A heated station, weighing about 10 N, hangs in front of and below a beam, and this piece joins it to a clamp under the beam. Heights count from the station's flat top and y from the beam's front face, positive to the back: the clamp's flat underside is 38 mm up, with M4 screws coming down 8 mm at y = 30 and 52, and the station's M4 screws come up 8 mm at y = -6 and 20. A stalled needle can press down with 35 N at y = -90; beside the middle plane at y = 26 stand a gas fitting and a cable bush, the nearer of them 4.2 mm away; 800 a year.

The screws above lie about 34 mm further back than those below, so the piece is a leaning plate, almost a parallelogram in side view. The foot runs from y = -20 to 34 and the head from 14 to 66.

The bush leaves 4.2 mm on its side of the middle, so 8 mm plate is the most that fits. It also leaves 2 mm on each side of an M4 thread.

The threads are 9.5 mm deep. Near their ends the slanting edges come close, but almost 3 mm of metal remains, measured level.

The stalled needle and the weight tip the station forward about the head's rear edge with roughly 6.5 N m, which puts about 160 N on the front upper screw. The plate itself, 8 by about 39 mm when measured square to its lean, sees 3 MPa. I mill the outline from 6061 plate, because its two ends set the station's height and level.

The part in CadQuery (millimetres):

```python
"""Conditioner hanger."""

import cadquery as cq

PITCH = {2.5: 0.45, 3: 0.5, 4: 0.7, 5: 0.8, 7: 0.75, 12: 1}
BEAM_Z = 218
CLAW_H = 15
CLAW_HOLES = (30, 52)
STEM_T = 8
CONDITIONER_Z = 165
CONDITIONER_FOOT = (-6, 20)


def tap(body, plane, points, m, length):
    return (
        body.copyWorkplane(cq.Workplane(plane))
        .pushPoints(points)
        .hole(m, length)
        .pushPoints(points)
        .hole(m - PITCH[m], length + 1.6 * PITCH[m])
    )


z = CONDITIONER_Z
foot = CONDITIONER_FOOT
front = -20
back = 34
head = (14, 66)

top = BEAM_Z - CLAW_H - z
hanger = (
    cq.Workplane("YZ")
    .polyline([(front, 0), (back, 0), (head[1], top), (head[0], top)])
    .close()
    .extrude(STEM_T / 2, both=True)
)
above = cq.Plane(origin=(0, 0, top), xDir=(1, 0, 0), normal=(0, 0, 1))
below = cq.Plane(origin=(0, 0, 0), xDir=(-1, 0, 0), normal=(0, 0, -1))
hanger = tap(hanger, above, [(0, y) for y in CLAW_HOLES], 4, 9.5)
hanger = tap(hanger, below, [(0, y) for y in foot], 4, 9.5)

result = hanger
```
